This is the front half of a toy robot's wheeled base. Heights are from the ground; x and y from the upright axis, y to the back.

- It closes at y = 0 against a back half.
- The torso turns on top, its underside at 64. Its catch is a 13.2 mm bore with two sprung barbs 11.8 apart, 4.0 to 4.4 above that underside; it must click every 45 degrees and pull off.
- An oval floor, 98.4 x 70, has a 1.2 mm edge with its underside at 14.3.
- Wheels 23.4 across turn about y at (±27.5, -22.9), 11.7 high; their lugs reach y = -29.2.
- Three toy bolts enter from the front: thread 10 x 3, root 8, shank 25. Collars seat at (0, -22, 45.9) and (±14.2, -35.5, 29.4).
- Loads: 70 N pull on a bolt, 100 N from above, table-height drops.
- No unscrewing cores. 60,000 a year.

The drops call for a tough shell and the volume for moulding, so this is ABS, pulled straight to the front. A 2.6 mm skirt wall leaves about 1.2 mm each for the lip and the back half's rebate.

The torso's barbs are the springs, so my half of the peg can be stiff: a half ring 13 mm across, with a bead over an octagonal neck 11.8 mm across flats. Eight flats give the 45 degree clicks.

With no unscrewing cores, each bolt hole gets one open ridge of 0.9 turn, formed between two straight pins. A 10.6 mm bore, 10 mm deep, guides the shank. At 70 N the bolt's thread sees about 2 MPa over that turn.

A band round the lower edge has a groove for the floor. It is relieved inside where the front wheels and their lugs come close. Four bosses with 2.1 mm pilots take tapping screws from behind, so the front shows none.

The model, in CadQuery:

```python
"""Base front."""

import cadquery as cq
from math import cos, pi, radians, sin, tan

wall = 2
skin = 1.5
draft = 1  # degrees
fine_draft = 0.7  # degrees, in bores and on the ends of shells
lead_in = 0.4
rib = 1.2
lip_height, lip_play = 1.5, 0.15  # step joint between two half shells
floor_thickness, groove_depth, groove_play = 1.2, 1.5, 0.2  # a floor's edge lies in a groove of both halves
reach = 300  # longer than any piece
thread_d = 10
pitch = 3
crest_width, flank_slope = 0.6, 0.5
boss_d = 16
bore_d = 10.6
socket_crest_d, socket_crest_width = 8.5, 1.2
flank_play = 0.02  # a driven bolt bears on this flank
ridge_depth, ridge_turns = 6, 0.9  # each socket has one open turn of thread in its mouth, so that its two core pins draw out straight
socket_depth, socket_tube_d, socket_room_d = 12, 15.2, 13  # a front socket's tube guides the bolt; behind it the hole widens
peg_d, peg_height, peg_bore_d, peg_slit = 13, 7.4, 8.6, 1.2
peg_neck, peg_sides, peg_flats = (2.8, 4.4), 8, 11.8  # an octagon under the bead: the torso clicks round at about 0.03 N m
waist_click = 360 / peg_sides  # degrees
peg_ramp, peg_nose = 40, 30  # degrees from the axis, under and over the bead
waist_socket_d = 18
thrust_d, thrust_height, thrust_pad = 22, 0.5, 0.2  # the flat seat on which the torso turns: its height, and the torso's share of it
pilot_d = 2.1
screw_boss_d = 5.4
spigot_height = 1
boss_reach = 44
base_fullness = 0.075  # how far its oval stands outside an ellipse on the diagonals, to house the front wheels
base_ratio, column_ratio = 0.718, 0.7  # depth to width
skirt_outline = [(50.3, 16.8), (49, 21.6), (47.1, 24.8), (44.3, 27.6), (40, 30.3), (35.2, 32.5), (30, 34.2), (25, 35.5), (15, 37.2)]
base_floor_size, base_floor_z = (49.2, 35), 14.3  # half width and half depth
base_wall = 2.6
base_band_z, base_band_height, base_band_wall = 12.5, 4.8, 2.1
base_band_upper = [(0.2, 0.6), (-1.5, 0.3)]  # it runs into the skirt
waist_z = 64
bead_count, bead_pitch, top_bead_z = 4, 6.7, 60.8
bead_crest, bead_shoulder, bead_valley = 21.6, 20.8, 19.4  # half widths
column_room = (17.5, 11.7)  # half width and half depth
base_sockets = [(0, -22, 45.9, 59), (-14.2, -35.5, 29.4, 50), (14.2, -35.5, 29.4, 55)]  # x, y, z of the face, angle of the bolt
base_screws = [(11, 0, 55, 8.5, 0), (38.5, -8, 22.7, 13, 35)]  # x each side, y of the joint, z, depth of the pilot, angle of the rib
wheel_d = 23.4
wheel_width = 5.6
wheel_track = 55
front_wheel_y, rear_wheel_y = -22.9, 26.8  # as far apart as the band allows: it tips at about 10 degrees facing front, and at 5 with the waist turned
wheel_places = [(-wheel_track / 2, front_wheel_y), (wheel_track / 2, front_wheel_y), (0, rear_wheel_y)]
axle_z = wheel_d / 2
lug_width = 8.6
lug_thickness = 3
lug_gap = 6.5
slot_play, slot_round = 0.6, 1.2


def slope(angle):
    return tan(radians(angle))


def turned(points, rounds=()):
    """A body of revolution about Z through points (radius, z); rounds: (number of the point, radius of its fillet)."""
    profile = cq.Sketch().polygon([*points, points[0]])
    for corner, radius in rounds:
        profile = profile.reset().vertices(cq.NearestToPointSelector((*points[corner], 0))).fillet(radius)
    return cq.Workplane("XZ").placeSketch(profile.reset()).revolve(360, (0, 0, 0), (0, 1, 0))


def pin(d, z0, z1, angle=draft):
    """A drafted round about Z: d across at z0, and wider by the angle toward z1."""
    return turned([(0, z0), (d / 2, z0), (d / 2 + abs(z1 - z0) * slope(angle), z1), (0, z1)])


def facing_front(x, y, z, angle=0):
    """A place whose Z points to the front."""
    return cq.Location((x, y, z), (1, 0, 0), 90) * cq.Location((0, 0, 0), (0, 0, 1), angle)


def oval(half_width, half_depth, z=0, fullness=0):
    """A closed oval that starts at the back: an ellipse, made squarer by its fullness."""

    def point(k):
        t = pi / 2 + 2 * pi * k / 16
        return cq.Vector(half_width * cos(t), half_depth * sin(t), 0) * (1 + fullness * sin(2 * t) ** 2)

    ways = [(point(k + 0.01) - point(k - 0.01)) * (1 / 0.02) for k in range(16)]
    line = cq.Edge.makeSpline([point(k) for k in range(16)], ways, periodic=True, parameters=list(range(17)), scale=False)
    return cq.Wire.assembleEdges([line]).moved(cq.Location((0, 0, z)))


def oval_loft(outline, ratio, inset=0, fullness=0, count=14):
    """Ovals lofted through an outline of (half width, z), ratio as deep as wide, and inset under that skin."""
    curve = cq.Edge.makeSpline([cq.Vector(*point, 0) for point in outline])
    ovals = []
    for k in range(count):
        point, way = curve.positionAt(k / (count - 1)), curve.tangentAt(k / (count - 1))
        ovals.append(oval(point.x - inset * way.y, point.x * ratio - inset * way.y, point.y + inset * way.x, fullness))
    return cq.Workplane(obj=cq.Solid.makeLoft(ovals))


def drafted_slab(z0, z1):
    """All between two heights, whose faces lean in from the seam toward front and back."""
    fall = reach / 4 * slope(fine_draft)
    return (
        cq.Workplane("YZ")
        .polyline([(0, z0), (reach / 4, z0 + fall), (reach / 4, z1 - fall), (0, z1), (-reach / 4, z1 - fall), (-reach / 4, z0 + fall)])
        .close()
        .extrude(reach / 2, both=True)
    )


def front_half(whole, core, lip_span):
    """The front of a hollow body. Between the heights of lip_span its lip, as far out as the core, lies in a rebate of the back."""
    lip = (
        cq.Workplane("XY", origin=(0, 0, sum(lip_span) / 2))
        .box(reach, 2 * lip_height, lip_span[1] - lip_span[0])
        .intersect(core)
    )
    front_side = cq.Workplane("XY", origin=(0, -reach / 2, 0)).box(reach, reach, reach)
    return whole.intersect(front_side.union(lip))


def band(floor_size, fullness, floor_z, z0, height, outside, rounding, upper):
    """The band round a shell's lower edge, with the groove that holds its floor. Its section is measured from the floor's edge; upper is the part above the groove."""
    floor_top, flare = floor_z + floor_thickness, 0.15
    groove = [(-groove_depth, floor_top + flare), (groove_play, floor_top), (groove_play, floor_z - groove_play), (-groove_depth, floor_z - groove_play - flare)]
    points = [(outside, z0), (outside, z0 + height), *[(r, z0 + height + z) for r, z in upper], *groove, (-groove_depth, z0 + 2 * flare)]
    profile = cq.Sketch().polygon([*points, points[0]]).vertices(">X").fillet(rounding).reset()
    path = cq.Workplane(obj=oval(*floor_size, fullness=fullness))
    return cq.Workplane("YZ", origin=(0, floor_size[1], 0)).placeSketch(profile).sweep(path, transition="transformed")


def helical(points, start, turns):
    """A section (radius, z) swept round the bolt's right-hand helix, from start on; both are in turns, start from the collar's face."""
    path = cq.Workplane(obj=cq.Wire.makeHelix(pitch, pitch * turns, thread_d / 2))
    coil = cq.Workplane("XZ").polyline(points).close().sweep(path, isFrenet=True)
    return coil.rotate((0, 0, 0), (0, 0, 1), start * 360).translate((0, 0, start * pitch))


socket_lift = (crest_width + socket_crest_width) / 2 + flank_slope * (thread_d - socket_crest_d) / 2 + flank_play


def socket_thread(face):
    """The ridge inside a socket, in the place of its bolt; face is the socket's mouth, measured from the bolt's seat."""
    inner, outer = socket_crest_d / 2, bore_d / 2 + 0.4
    crest, foot = socket_crest_width / 2, socket_crest_width / 2 + flank_slope * (outer - inner)
    return helical([(inner, socket_lift - crest), (outer, socket_lift - foot), (outer, socket_lift + foot), (inner, socket_lift + crest)], (face - ridge_depth) / pitch, ridge_turns)


def front_socket(shell, core, seat, face):
    """A socket moulded along the pull: its boss, its tube inside, and its turn of thread."""
    seam, mouth, room, end = seat.toTuple()[0][1], bore_d / 2, socket_room_d / 2, face - socket_depth
    hole = turned([(0, face + 1), (mouth + lead_in + 1, face + 1), (mouth + 0.04, face - lead_in), (mouth, face - ridge_depth / 2), (mouth + 0.1, end + 2), (room, end + 1),
                   (room + (end - seam) * slope(draft), seam - 2), (0, seam - 2)]).cut(socket_thread(face))
    boss = cq.Workplane(obj=pin(boss_d, face, seam + 1).val().moved(seat)).cut(core)
    tube = pin(socket_tube_d, end, face - 1)
    return shell.union(boss).union(tube.val().moved(seat)).cut(hole.val().moved(seat))


def screw_places(screws):
    """Each screw's place where boss and well meet, with Z to the front and X along its rib, and the depth of its pilot."""
    return [(facing_front(side * x, y, z, angle if side > 0 else 180 - angle), depth) for x, y, z, depth, angle in screws for side in (-1, 1)]


def boss_rib(start, end):
    """The rib from a screw boss to the side wall, along X; it thickens toward its end."""
    foot = rib / 2 + abs(end - start) * slope(fine_draft)
    return cq.Workplane("YZ").polyline([(-rib / 2, start), (rib / 2, start), (foot, end), (-foot, end)]).close().extrude(14)


def screw_bosses(shell, core, screws):
    """The front half's bosses; their tips locate in the back half's wells."""
    boss = pin(screw_boss_d, -spigot_height, boss_reach, fine_draft).union(boss_rib(lip_height + 1, boss_reach))
    mouth = pilot_d / 2 + lead_in
    half = shell
    for place, depth in screw_places(screws):
        half = half.union(cq.Workplane(obj=boss.val().moved(place)).intersect(core))
    for place, depth in screw_places(screws):
        pilot = turned([(0, -spigot_height), (mouth, -spigot_height), (pilot_d / 2, lead_in - spigot_height), (pilot_d / 2 - depth * slope(fine_draft), depth), (0, depth)])
        half = half.cut(pilot.val().moved(place))
    return half


def base_body(inset=0):
    """Skirt and column; under the skin the column is plain."""
    skirt = oval_loft(skirt_outline, base_ratio, inset, base_fullness, 18)
    if inset:
        section = oval(*[size + wall * (1 - inset / base_wall) for size in column_room], z=top_bead_z - bead_count * bead_pitch - 2)
        column = cq.Workplane(obj=cq.Solid.extrudeLinear(section, [], cq.Vector(0, 0, reach / 4)))
    else:
        beads = [top_bead_z - k * bead_pitch for k in reversed(range(bead_count))]
        waves = [point for z in beads for point in ((bead_valley, z - bead_pitch / 2), (bead_shoulder, z - 1.9), (bead_crest, z), (bead_shoulder, z + 1.9))]
        column = oval_loft([(bead_valley - 1, waves[0][1] - 3), (bead_valley - 0.3, waves[0][1] - 1.2), *waves, (bead_valley - 2, waist_z + 0.5)], column_ratio, count=48)
    return skirt.union(column).intersect(drafted_slab(0, waist_z - thrust_height - inset))


base_seats = [facing_front(*socket) for socket in base_sockets]
base_lip = (base_band_z + base_band_height + 2, waist_z - 4)


def waist_peg():
    """The flat seat and the slit peg, from the torso's underside: root land, octagonal neck, bead and nose."""
    peg, neck, nose = peg_d / 2, peg_flats / 2, peg_flats / 2 - 0.1
    groove, bead = neck - 0.3, peg_neck[1] + (peg - neck) / slope(peg_ramp)
    post = turned([(0, -1), (thrust_d / 2, -1), (thrust_d / 2, -thrust_pad), (waist_socket_d / 2, -thrust_pad), (peg, -thrust_pad / 2), (peg, peg_neck[0]), (groove, peg_neck[0] + peg - groove), (groove, peg_neck[1] - (neck - groove) / slope(peg_ramp)),
                   (peg, bead), (peg, peg_height - (peg - nose) / slope(peg_nose)), (nose, peg_height), (peg_bore_d / 2, peg_height - 0.03), (peg_bore_d / 2, 0.1), (0, 0)], [(4, 0.5), (10, 0.3), (11, 0.3), (12, 0.6)])
    octagon = (
        cq.Workplane("XY", origin=(0, 0, peg_neck[0]))
        .polygon(peg_sides, 2 * neck / cos(pi / peg_sides))
        .circle(groove - 0.3)
        .extrude(bead - peg_neck[0])
        .rotate((0, 0, 0), (0, 0, 1), waist_click / 2)
    )
    slit = cq.Workplane("YZ").center(0, peg_height + 0.8).slot2D(2 * peg_height, peg_slit, 90).extrude(peg_d, both=True)
    return post.union(octagon).cut(slit)


def base_shell():
    """Both halves as one: skirt, beaded column, band, and the peg that snaps into the torso; its slit lies on the seam."""
    return (
        base_body()
        .cut(base_body(base_wall))
        .union(band(base_floor_size, base_fullness, base_floor_z, base_band_z, base_band_height, base_band_wall, 0.7, base_band_upper))
        .union(waist_peg().translate((0, 0, waist_z)))
    )


core = base_body(skin / 2)
shell = front_half(base_shell(), base_body(base_wall / 2 + lip_play / 2), base_lip)
for seat in base_seats:
    shell = front_socket(shell, core, seat, 0)

# room inside the band for a front wheel and its outer lug
room, face = wheel_d / 2 + slot_play, wheel_width / 2 + slot_play
relief = turned([(0, face), (room - 0.1, face), (room, -face), (0, -face)], [(1, slot_round)]).union(
    cq.Workplane("XY")
    .center(0, base_floor_z - axle_z - lug_width / 2)
    .rect(lug_width + 4 * slot_play, lug_width)
    .extrude(lug_gap / 2 + lug_thickness + slot_play)
)

front = screw_bosses(shell, core, base_screws)
for x, y in wheel_places[:2]:
    front = front.cut(relief.val().moved(facing_front(x, y, axle_z)))

result = front
```
